- Draws a mill's crank onto the tapered square of its shaft and keeps it there. The user undoes it by hand for washing.
- Datum: the shaft's end face.
- In the shaft: a plain 6.3 mm bore for the first 5.5 mm, then an M6 thread down to 21 mm.
- The crank's outer face stands 1.5 mm outside the datum, and may wear 1 mm further in.
- A steel washer, 24 mm across and 1.9 mm thick with a 6 mm hole, is joined to this piece as its head and presses on the crank.
- Tightened with about 1.5 N m of finger torque.
- Wet surroundings; 50,000 a year.

With no tool allowed, the screw has to carry its own handle. I cut the thread on 5.8 mm steel wire and bend the rest into an open loop, about 26 mm wide. The wire nearly fills the washer's hole, which makes a sound weld around it; screw and washer are then zinc plated together.

The straight part is 20.5 mm long. The washer's outer face sits 1 mm before the bend, which leaves room for the weld. The tip then reaches 16.1 mm into the shaft and engages 10.6 mm of thread, well over one and a half diameters, with 4.9 mm free below it.

The thread is 12.5 mm long, so 1.9 mm of it stands in the plain bore. If the crank wears 1 mm further on, the screw can still follow before its thread runs out. Finger torque gives roughly 1,500 / (0.2 x 6) = 1,250 N, or 62 MPa in the thread.

CAD program (OpenSCAD, mm):

```openscad
// Crank screw.

$fn = 96;

// thread, wire, threaded, straight, neck, half, free
CRANK_SCREW = [6, 5.8, 12.5, 20.5, 35, 10, 8];
WIRE_CHAMFER = 0.5;
eps = 0.01;

// Feed, then bend: the wire's path from the end of the thread. The bends' centre-line radius is one wire.
function loop_moves(wire, straight, neck, half, free) =
    let (slant = (half - 2 * wire * (1 - cos(neck))) / sin(neck))
    [[straight, neck], [slant, -90 - neck], [2 * (half - wire), -90 - neck], [free, 0]];

// A round bar along +x, chamfered at its far end.
module rod(d, length, chamfer = 0) {
    rotate([0, 90, 0])
        hull() {
            cylinder(d = d, h = length - chamfer);
            cylinder(d = d - 2 * chamfer, h = length);
        }
}

// Starts at the origin toward +x; a positive angle turns toward +y.
module elbow(wire, angle) {
    rotate([angle < 0 ? 180 : 0, 0, 0])
        translate([0, wire, 0])
            rotate(-90)
                rotate_extrude(angle = abs(angle))
                    translate([wire, 0])
                        circle(d = wire);
}

module bent_wire(wire, moves, i = 0) {
    feed = moves[i][0];
    bend = moves[i][1];
    last = i == len(moves) - 1;

    // The straights reach into their neighbours by eps, but not past the free end.
    translate([-eps, 0, 0])
        rod(wire, feed + (last ? eps : 2 * eps), last ? WIRE_CHAMFER : 0);

    if (!last)
        translate([feed, 0, 0]) {
            elbow(wire, bend);
            translate([wire * sin(abs(bend)), sign(bend) * wire * (1 - cos(bend)), 0])
                rotate(bend)
                    bent_wire(wire, moves, i + 1);
        }
}

// The tip stands at the origin, and the loop lies toward +x in the xy plane.
module loop_screw(size) {
    thread = size[0];
    wire = size[1];
    threaded = size[2];
    straight = size[3];
    neck = size[4];
    half = size[5];
    free = size[6];

    union() {
        translate([threaded, 0, 0]) {
            bent_wire(wire, loop_moves(wire, straight - threaded, neck, half, free));
            // shank
            rotate(180)
                rod(thread, threaded, WIRE_CHAMFER);
        }
    }
}

loop_screw(CRANK_SCREW);
```
